- This lid closes the parachute tube in a drone's nose. When released, it must fly open at once.
- Tube: 120 mm outside, 116 mm inside, its end cut 32° off square, the lower edge foremost.
- Hinge at the lower edge, on the lid's outer face: two 3 mm rivets on the centre line, 16 and 24 mm from the edge.
- At the top edge a latch cam lies over the outermost 7 mm.
- The parachute's spring presses from inside with 30 N all the time.
- Rain, sun, -10 to 35 °C.
- 36 a year.

A flat sheet is enough, because the slanted cut of a round tube is itself flat. The outline is an ellipse of 120 × 141.5 mm, the 120 mm tube divided by cos 32°. It follows the tube's cut end; only the outer edge at the top stands 1 mm proud.

Aluminium 6061-T6, 2 mm thick, stands rain and weighs about 72 g here, little for the spring to throw. The lid is held only at the hinge and the latch, about 141 mm apart. With 30 N in the middle the bending moment is 1.06 N m; across 120 × 2 mm that is 13 MPa, far below the 240 MPa that this alloy bears.

Stiffness decides the material. Under the same load the aluminium lid's middle bows out 0.3 mm. Phenolic laminate of the same thickness weighs half as much, but at 7 GPa it bows about 3 mm, so the lid's sides lift off the tube and rain gets in to the parachute.

The lid is hard-anodised with PTFE, because the latch cam is aluminium too and must slide off the rim under load. It bears 16 mm from its axis, with about half of the spring's 30 N. Bare aluminium on aluminium can rub with a coefficient of 1 or more, which takes 0.24 N m of the latch servo's 0.3 N m. With the PTFE the coefficient is about 0.2, which takes 0.05 N m.

In aluminium it is laser-cut with its two 3.1 mm rivet holes in the same pass, so nothing is left to drill. Its edges are broken before it is anodised. The laminate would char under the laser and give off poisonous fumes. There is no hole or notch for the latch, since the cam simply lies over the rim.

The model, in CadQuery:

```python
"""Nose lid."""

from math import cos, radians
import cadquery as cq

NOSE_D = 120
NOSE_SLANT = 32
LID_T = 2  # aluminium 6061-T6 sheet, hard-anodised with PTFE for the latch cam
HINGE_RIVETS = (16, 24)

LID_HALF = NOSE_D / 2 / cos(radians(NOSE_SLANT))

lid = (
    cq.Workplane("XY")
    .ellipse(NOSE_D / 2, LID_HALF)
    .pushPoints([(0, y - LID_HALF) for y in HINGE_RIVETS])
    .circle(3.1 / 2)
    .extrude(LID_T)
)

result = lid
```
